The lower end of a sliding table leg, a steel tube of 22 mm outside and 19 mm inside, must be guided in the 24.5 mm bore of a fixed steel upright without metal touching metal. Side force here reaches about 950 N when the table is loaded and clamped, and at the bottom of its travel the leg lands with up to 111 N on a 6 mm round rivet end that stands 6 mm into the bore from the back. A spring catch inside the leg leaves 16 mm of free depth above its end; 20,000 are needed a year, and any mould must do without slides.

Acetal is the choice: it slides dry on steel and is hard enough for a narrow bearing. The head is 24.1 mm across, 0.4 mm under the bore, and 4 mm high. Its leading edge has a 1 mm chamfer, which leaves a 3 mm band. The side force gives 950/(24.1 × 3) = 13 MPa.

The shank goes 12 mm into the leg and so stays clear of the catch. It is 18.8 mm across, and six ribs stand 0.2 mm proud of the leg's bore. They crush as it is pressed in and hold it whatever the tube's tolerance.

A 14 mm hole runs right through. It keeps the shank's wall near 2.4 mm, so it cools evenly, and leaves the head as a ring 5 mm wide that still lands on the rivet. Shank and hole are drafted along the axis, and the mould parts under the head.

CAD program (FreeCAD, mm):

```python
"""Glide, drawn upside down. The head, above z = 0, runs in the upright; the shank is pressed into the leg's foot"""

from math import radians, tan

import FreeCAD as App
import Part
from FreeCAD import Vector

TUBE_D = 26.9  # EN 10220 size
WALL = 1.2
BORE_R = TUBE_D / 2 - WALL
INNER_D = 22
INNER_WALL = 1.5
GLIDE_H, GLIDE_LEAD = 4, 1
SHANK_D, SHANK_L, SHANK_BORE = 18.8, 12, 14  # the glide's
GUIDE_PLAY = 0.4  # on the diameter, between the head and the upright's bore
CRUSH_RIBS, CRUSH_R, CRUSH_L, CRUSH = 6, 0.6, 9, 0.4  # ribs on the shank are crushed as they grip the leg
SEAT_DRAFT = 0.6


def crush_rib():
    """Rises from z = 0, with a lead-in below."""
    tip = CRUSH_R - CRUSH_L * tan(radians(SEAT_DRAFT))
    lead_in = Part.makeCone(CRUSH_R / 5, tip, 4 * CRUSH_R, Vector(0, 0, -4 * CRUSH_R))
    return lead_in.fuse(Part.makeCone(tip, CRUSH_R, CRUSH_L))


def glide_body():
    head_r = BORE_R - GUIDE_PLAY / 2
    slope = tan(radians(SEAT_DRAFT))
    points = [
        (SHANK_BORE / 2, GLIDE_H),
        (head_r - GLIDE_LEAD, GLIDE_H),
        (head_r, GLIDE_H - GLIDE_LEAD),
        (head_r, 0),
        (SHANK_D / 2, 0),
        (SHANK_D / 2 - SHANK_L * slope, -SHANK_L),
        (SHANK_BORE / 2 - (GLIDE_H + SHANK_L) * slope, -SHANK_L),
    ]
    profile = Part.makePolygon([Vector(r, 0, z) for r, z in points + points[:1]])
    return Part.Face(profile).revolve(Vector(0, 0, 0), Vector(0, 0, 1), 360)


rib = crush_rib().translated(Vector((INNER_D + CRUSH) / 2 - INNER_WALL - CRUSH_R, 0, -CRUSH_L))
ribs = [
    rib.rotated(Vector(0, 0, 0), Vector(0, 0, 1), i * 360 / CRUSH_RIBS)
    for i in range(CRUSH_RIBS)
]
glide = glide_body().multiFuse(ribs).removeSplitter()

result = glide
Part.show(result)
```
